- Shields an encoder's glass disc from dust and holds the lamp that shines through it.
- Datum: the floor it stands on, and the shaft's axis. Angles run anticlockwise from behind.
- The disc, 31 mm across, turns between heights 9.0 and 10.0 at up to 4000 rpm, on a 15 mm hub that rises from 0.5.
- A circuit board lies above, its underside at 11.5. The detector is at radius 13, 120°.
- Lamp: can 4.7 mm across, rim 5.4, lens 4.6 above the rim's upper face. Two leads, 2.54 apart, leave downward and must get out to the side.
- The floor has a locating rim, 32.6 across and 1 high, and M2.5 threads at radius 21.2 (0 and 188°). Other posts and screw heads leave 36.6 mm clear about the axis, and a radius of 5 mm about each of these threads.
- Air reaches 100 °C. Make 10,000 a year.

Wall, lamp holder and fixing lugs in one piece call for moulding, and PBT with 30% glass keeps its shape at 100 °C.

The wall is 36 mm outside and 1.4 mm thick, and fits over the floor's rim with 0.3 mm of play. It ends 0.3 mm under the board, so it encloses the disc without lifting the board off its seats.

A deck crosses it from height 6.5 to 7.9, which leaves 1.1 mm below the disc. Its 16.5 mm hole clears the hub by 0.75 mm. Under the deck, at 120°, a holder takes the lamp from below; the rim stops at height 3.3, which brings the lens level with the deck's top. The bore is 0.05 to 0.15 mm wider than the can, so the lamp must be glued in. A window at the wall's foot lets the leads out.

The two lugs use the uneven 0 and 188° threads, so the lamp can only lie under the detector. Wall, deck hole and lamp bore have draft. The lugs and their screw holes are drawn straight; they need 1° too, 0.04 mm a side over their 2.5 mm, before the mould is cut.

The model, in CadQuery:

```python
"""Dust ring. A wall round the disc, and a deck under it that holds the lamp."""

import math
import cadquery as cq

M25 = 2.5
M3 = 3
M4 = 4
CLEAR = {M25: 2.9, M3: 3.4, M4: 4.5}
FRAME_END = 95.5
BRACKET_T = 4
HOUSING_Z = FRAME_END + BRACKET_T
HOUSING_T = 4
POST_R = 21.2
DUST_Z, DUST_D, DUST_WALL, DECK_Z, DECK_HOLE = HOUSING_Z + HOUSING_T, 36, 1.4, 110, 16.5
LUG_ANGLES, DUST_LUG_T, DUST_LUG_W = (0, 188), 2.5, 6  # unevenly spaced: the lamp can only lie under the detector
TRACK_R = 13
LAMP_ANGLE = 120
LAMP_D = 4.7
LAMP_Z = 106.8
WINDOW_W = 4
DISC_Z = 112.5
DISC_T = 1
DISC_GAP, DETECTOR = 0.6, (5, 5, 0.9)  # the detector works from 0.2 to 1 off the disc, and to 0.2 off its track
DETECTOR_Z = DISC_Z + DISC_T + DISC_GAP
BOARD_Z = DETECTOR_Z + DETECTOR[2]


def polar(r, angle):
    return r * math.cos(math.radians(angle)), r * math.sin(math.radians(angle))


def ring_of(r, angles):
    return [polar(r, a) for a in angles]


def section(points):
    """Half a section (radius, z), revolved about z."""
    return cq.Workplane("XZ").polyline(points).close().revolve(360, (0, 0, 0), (0, 1, 0))


def taper(d0, d1, z0, z1, at=(0, 0)):
    """A drafted boss or core pin."""
    return cq.Workplane(obj=cq.Solid.makeCone(d0 / 2, d1 / 2, z1 - z0, cq.Vector(*at, z0), cq.Vector(0, 0, 1)))


def spoke(inner, outer, angle, width):
    """A radial slot or ear, between the centres of its round ends."""
    return (
        cq.Workplane("XY")
        .pushPoints([polar((inner + outer) / 2, angle)])
        .slot2D(outer - inner + width, width, angle)
    )


def dust_window():
    """An opening at the foot of the dust ring, for the lamp's leads."""
    plane = cq.Plane(
        origin=(*polar(DUST_D / 2, LAMP_ANGLE), 0),
        xDir=(*polar(1, LAMP_ANGLE), 0),
        normal=(0, 0, 1),
    )
    return cq.Workplane(plane).rect(6, WINDOW_W + 0.6).extrude(LAMP_Z - DUST_Z, taper=4)


outer, deck, top, lamp = DUST_D / 2, DECK_Z - DUST_Z, BOARD_Z - DUST_Z - 0.3, LAMP_Z - DUST_Z
inner, upper = outer - DUST_WALL, deck + DUST_WALL
core = cq.Workplane("XY").circle(outer - DUST_WALL / 2).extrude(top)

# the holder hangs from the deck and narrows downwards
holder = (
    spoke(TRACK_R, outer, LAMP_ANGLE, LAMP_D + 2.2)
    .extrude(deck - lamp, taper=2)
    .mirror("XY")
    .translate((0, 0, deck))
    .intersect(core)
)

lugs = cq.Workplane("XY")
for angle in LUG_ANGLES:
    lugs = lugs.union(spoke(0, POST_R, angle, DUST_LUG_W).extrude(DUST_LUG_T))
holes = cq.Workplane("XY").pushPoints(ring_of(POST_R, LUG_ANGLES)).circle(CLEAR[M25] / 2).extrude(DUST_LUG_T)
lugs = lugs.cut(core).cut(holes)

ring = section([
    (inner, 0),
    (outer, 0),
    (outer - 0.2, top),
    (inner, top),
    (inner - 0.1, upper),
    (DECK_HOLE / 2, upper),
    (DECK_HOLE / 2 + 0.05, deck),
    (inner - 0.15, deck),
])
# the corners between wall and deck
ring = ring.edges("%CIRCLE").filter(lambda e: inner - 0.2 < e.radius() < inner - 0.05).fillet(0.5)

result = (
    ring.union(holder)
    .cut(taper(LAMP_D + 0.15, LAMP_D + 0.05, lamp, upper, polar(TRACK_R, LAMP_ANGLE)))
    .union(lugs)
    .cut(dust_window())
)
```
